This is the lower part of a rail-mounted timer's case, 22.5 mm wide. Measure down from the rail's centre line and forward from the case's back.

The rail's lower lip ends 17.5 down, its front face 5.1 forward; it is 1 or 1.5 thick and must swing in over this part. A spring above pulls the case up against the lip with 19 to 33 N.

The upper part meets it 8.3 down. Inside, that part has a socket 20.9 wide reaching 4.7 above the centre line, with three windows per side, 4 wide, from 3.7 below to 0.5 above the line, at depths 16, 30 and 45.5. Live parts lie behind this joint.

The two parts also shut in a main board and, across its front edge, a front board 18.2 wide with its back 76.9 forward; each is 1.6 thick. The main board's near face lies 5.75 from the middle of the width, toward the label. A front cover meets the case 83.3 forward. It has a groove for a lip, 21 wide, 2.7 deep and reaching 17.7 down, and a hook 8 wide that catches in the end wall 27.5 down, 78.8 forward. The label, 42.6 x 37.6 and 0.05 thick, is centred on the rail's centre line, 25.2 forward.

Terminal bodies seat 37.5 down from depth 26 and 27.5 down from depth 54, with sleeves 3.4 x 4.7 at 7.2 pitch, 14 further forward, and gripping flank keys. The outer heel stands out 9.9; its clamp pockets open to the rear and must be shut. Wires pull 60 N. Yearly need: 100,000.

The joint must latch and also keep fingers far from mains. I give the cup a skirt that runs 12.8 mm past the seam, to 4.5 above the centre line, so it covers seam and windows from inside. It is 20.8 wide for the 20.9 socket. Six barbs, 3.7 wide and 0.7 high with a sloped lead, snap into the windows.

The material is PA6 V0, flame-retardant and tough enough for the skirt to flex. It is injection moulded and drawn from the seam, with slides for the foot and for both flanks, whose barbs and key windows would lock in that draw.

The rail hook starts with a ramp that rides over the lip, and ends 16.2 down, 1.3 behind the lip's edge. In the 1.6 slot stands a fixed stop 18.5 wide, sloped 0.5 mm per mm, so the spring's pull also presses either lip onto its seat.

Openings in the end walls pass the sleeves, flank pockets take the keys, and a ledge with a claw holds the outer heel.

CAD program (build123d, mm):

```python
"""Lower housing, lying on its side: down is -x from the rail's centre line, forward is -y from the case's back, and z = 0 is the middle of its width."""

from build123d import *

WIDTH, WALL, DRAFT, PLAY, SNAP_PLAY = 22.5, 1.2, 0.5, 0.1, 0.15
SIDE = WIDTH / 2
INSIDE = SIDE - WALL
TIERS = [(37.5, -26), (27.5, -54)]  # rear inner corner of the outer and the inner terminal body
(END, HEEL_Y), (NECK, SHOULDER) = TIERS
SEAM, MOUTH, FRONT = -8.3, -83.3, -90  # where the halves meet, their front edge, the cover's face
THICK, REAR_THICK = 2, 2.4  # side and rear walls at the ends, from where they thin with the draft
LATCH_X, LATCH_W, BARB = (-3.7, 0.5), 4, 0.7
LATCH_YS = (-45.5, -30, -16)  # two latches lie under the label
LAP, REAR_LAP, SKIRT_X = 0.85, 1.05, 4.5  # the lower half's skirt runs under seam and latch windows, for creepage
LIP, LIP_X, LIP_OUT = 2.5, 17.5, SIDE - LAP  # and a lip runs under the cover
LABEL, LABEL_Y, LABEL_R, FILM = (42.6, 37.6), -25.2, 3, 0.05
RAIL, RAIL_LIP, RAIL_FLOOR, RAIL_SLOT, HOOK_TIP, SLOT_END = 35, 1, -5.1, 1.6, 16.2, 20
REAR = -5.2
RAIL_SEAT = 12.5
LOWER_HEEL = 18.2
UNDER_HOOK = RAIL_FLOOR + RAIL_SLOT
WEDGE = 0.5
CATCH_BACK = 27
CATCH_W = 11.4
FOOT_RIB, CATCH_RIB = 5.8, CATCH_W / 2 + 1.5
PITCH = 7.2
POLES = (PITCH, 0, -PITCH)
HEEL_H = 9.9
KEYS, KEY_CATCH, PRY = [((-15.6, -5.5), 2.5, 0.85), ((-27.9, -22.4), 8.5, 1.2)], 6.8, 0.8  # span, reach and thickness
SLEEVE = (3.4, 4.7)
BARRIER, BARRIERS = (7, 1.2), [(3.1, 13.5), (-3.1, 9)]  # the housing's ribs between the bars: height and reach
LEDGE_Y, LEDGE_T, LEDGE_L, LEDGE_W, CLAW_W = -1, 1.5, 8.7, 20.7, 10  # the housing's ledge behind an outer body
BAR_Y = -14
HOOK_Y = -78.8
HOOK_W = 8
BOARD_Z = 5.75
BOARD_T = 1.6
BOARD_FRONT = -76.9
BOARD_GAP = 1.6
PANEL, PANEL_Y = (39, 18.2), BOARD_FRONT - BOARD_T
CUT = Mode.SUBTRACT


def at_x(x):
    return Plane.YZ.offset(x)


def at_y(y):
    """A plane that looks toward the front."""
    return Plane.XZ.offset(-y)


def at_z(z):
    return Plane.XY.offset(z)


def span(size, middle=0):
    return middle - size / 2, middle + size / 2


def prism(plane, points, depth, mode=Mode.ADD, taper=0, both=False):
    with BuildSketch(plane) as outline:
        Polygon(*points, align=None)
    return extrude(outline.sketch, depth, dir=plane.z_dir, taper=taper, both=both, mode=mode)


def pad(plane, u, v, depth, mode=Mode.ADD, taper=DRAFT, both=False):
    """A drafted rectangular pad or pocket over the spans u and v."""
    (u0, u1), (v0, v1) = sorted(u), sorted(v)
    return prism(plane, [(u0, v0), (u1, v0), (u1, v1), (u0, v1)], depth, mode, taper, both)


def on_wedge(x, y):
    """The point at y of a wedge that meets the back of the rail's lip at x."""
    return x - WEDGE * (y - RAIL_FLOOR - RAIL_LIP), y


def housing_room():
    """The inside of a housing half, with barriers, board guides and windows for sleeves and the cover's hook"""
    with BuildPart() as room:
        pad(at_x(END - WALL), (REAR - REAR_THICK, FRONT), span(WIDTH - 2 * THICK), SEAM - END, taper=-DRAFT)
        pad(at_x(END), (SHOULDER + WALL, FRONT - 2), span(WIDTH), NECK - WALL - END, CUT)
        (y0, y1), reach, thickness = KEYS[1]
        for x, y in TIERS:
            for s in (1, -1):  # floors under the long keys
                pad(at_x(x), (y + y0 - 1.6, y + y1 + 1.4), (s * (SIDE - thickness - 1), s * SIDE), -reach - 1.4, CUT)
            for z, length in BARRIERS:
                pad(at_x(x), span(BARRIER[0], y + BAR_Y), span(BARRIER[1], z), -length, CUT)
            for z in POLES:
                pad(at_x(x), span(SLEEVE[0] + 0.25, y + BAR_Y), span(SLEEVE[1] + 0.15, z), SEAM - x, taper=0)
        for x, y in ((END, -18), (NECK, -72.7)):
            for z in span(BOARD_T + 1.2, BOARD_Z + BOARD_T / 2):
                pad(at_x(x), span(4, y), span(1, z), -BOARD_GAP - WALL, CUT)
        for y in span(BOARD_T + 1.6, PANEL_Y + BOARD_T / 2):
            pad(at_x(NECK), span(1.4, y), (-SIDE, 1 - PANEL[1] / 2), 1 - SEAM - NECK, CUT)
        pad(at_x(NECK - 2), (HOOK_Y, HOOK_Y + 2.4), span(HOOK_W + 0.3), 2)
    return room.part


def housing_half(seam, heel, skirt=0):
    """A cup from the seam to the end at +x, with its rail hook and the seats of two terminal bodies."""
    with BuildPart() as half:
        with BuildSketch() as side:
            Polygon((seam - 1, REAR), (seam - 1, MOUTH), (NECK, MOUTH), (NECK, SHOULDER), (END, SHOULDER), (END, 0), (heel, 0),
                    (HOOK_TIP, UNDER_HOOK + 0.8), (HOOK_TIP, UNDER_HOOK + 0.2), (HOOK_TIP + 0.5, UNDER_HOOK),
                    (SLOT_END, UNDER_HOOK), (SLOT_END, REAR), align=None)
            fillet(side.vertices().sort_by_distance((END, 0))[0], 1)
        extrude(amount=SIDE)
        draft(half.faces().filter_by(Plane.XY, reverse=True), Plane.XY, DRAFT)
        fillet(half.edges().group_by(Axis.Z)[-1].filter_by(lambda e: e.center().Y > -1 or e.center().X > END - 1), 0.4)
        pad(at_x(END), span(1, REAR - 0.2), (-1, INSIDE - 0.3), -0.25, CUT, 20)  # groove along the foot
        pad(Plane.XY, (RAIL_SEAT, SLOT_END + 1), (REAR - 1, RAIL_FLOOR), SIDE, taper=0)  # flat seat for the rail's lip
        pad(Plane.XY, (seam - 1 if skirt else SKIRT_X + 0.2, LIP_X), (MOUTH + 1, MOUTH - LIP), LIP_OUT)
        ledge, claw = HEEL_Y + LEDGE_Y, END + HEEL_H + SNAP_PLAY  # shuts the outer terminal body's clamp pockets from behind and hooks over its heel
        pad(Plane.XY, (END - 1, END + LEDGE_L), (ledge, ledge + LEDGE_T), LEDGE_W / 2)
        hook = [(-3, LEDGE_T), (-3, 0), (0, 0), (0, -1.1), (0.4, -1.1), (2, 0), (2, LEDGE_T)]
        prism(Plane.XY, [(claw + x, ledge + y) for x, y in hook], CLAW_W / 2, taper=DRAFT)
        mirror(about=Plane.XY)
        split(bisect_by=at_x(seam))
        if skirt:
            pad(at_x(seam), (REAR - REAR_LAP, MOUTH - LIP + PLAY), span(2 * LIP_OUT), -skirt)
        add(housing_room(), mode=CUT)
        for s in (1, -1):
            for x, y in TIERS:
                for ((y0, y1), reach, thickness), gap in zip(KEYS, (PLAY, PRY)):
                    pad(at_z(s * SIDE), (x - reach - gap, x + 1), (y + y0 - SNAP_PLAY, y + y1 + PLAY / 2),
                        -s * (thickness + PLAY / 2), CUT)
                (y0, y1), reach, _ = KEYS[1]  # the long key's barb drops into a window
                pad(at_z(s * SIDE), (x - reach - PLAY, x - KEY_CATCH + SNAP_PLAY), (y + y0 + 1.3, y + y1), -s * 2.2, CUT)
        rib = FOOT_RIB if skirt else CATCH_RIB
        for z in ((rib, INSIDE), (-rib, -INSIDE)):  # the foot is cored from behind
            pad(at_y(0), (heel + WALL, END - 1.5), z, -UNDER_HOOK - 1.6, CUT)
            pad(at_y(0), (SLOT_END + 1.6 if skirt else CATCH_BACK + 1, END - 1.5), z, -REAR, CUT)
        with BuildSketch(at_z(SIDE)), Locations((0, LABEL_Y)):
            RectangleRounded(LABEL[0] + 0.3, LABEL[1] + 0.3, LABEL_R)
        extrude(amount=-FILM, mode=CUT)  # keeps the label within the width
    return half.part


x0, x1 = LATCH_X[0] + PLAY, LATCH_X[1] - 0.2
y0, y1 = RAIL_FLOOR - 0.5, UNDER_HOOK + 0.4
stop = [(SLOT_END + 1, y0), on_wedge(RAIL / 2, y0), on_wedge(RAIL / 2, y1), (SLOT_END + 1, y1)]
barb = [(x0, -0.3), (x1, -0.3), (x1, -0.1), (x0 + 1.2, BARB), (x0, BARB)]
with BuildPart() as housing:
    add(housing_half(-SEAM, LOWER_HEEL, SKIRT_X - SEAM).mirror(Plane.YZ))
    prism(Plane.XY, [(-x, y) for x, y in stop], SIDE - THICK, both=True)  # rail stop
    for z in (span(2 * (FOOT_RIB - WALL)), (FOOT_RIB, 8.2), (-FOOT_RIB, -8.2)):
        pad(at_y(0), (-LOWER_HEEL - WALL, 1.5 - END), z, -REAR, CUT)
    for s in (1, -1):
        prism(Plane.XZ, [(SEAM, s * (SIDE - 0.3)), (SEAM - 0.5, s * SIDE), (SEAM, s * SIDE)], -FRONT, CUT)  # groove at the seam
        for y in LATCH_YS:
            prism(at_y(y), [(x, s * (LIP_OUT + h)) for x, h in barb], LATCH_W / 2 - 0.15, both=True)

result = housing.part
```
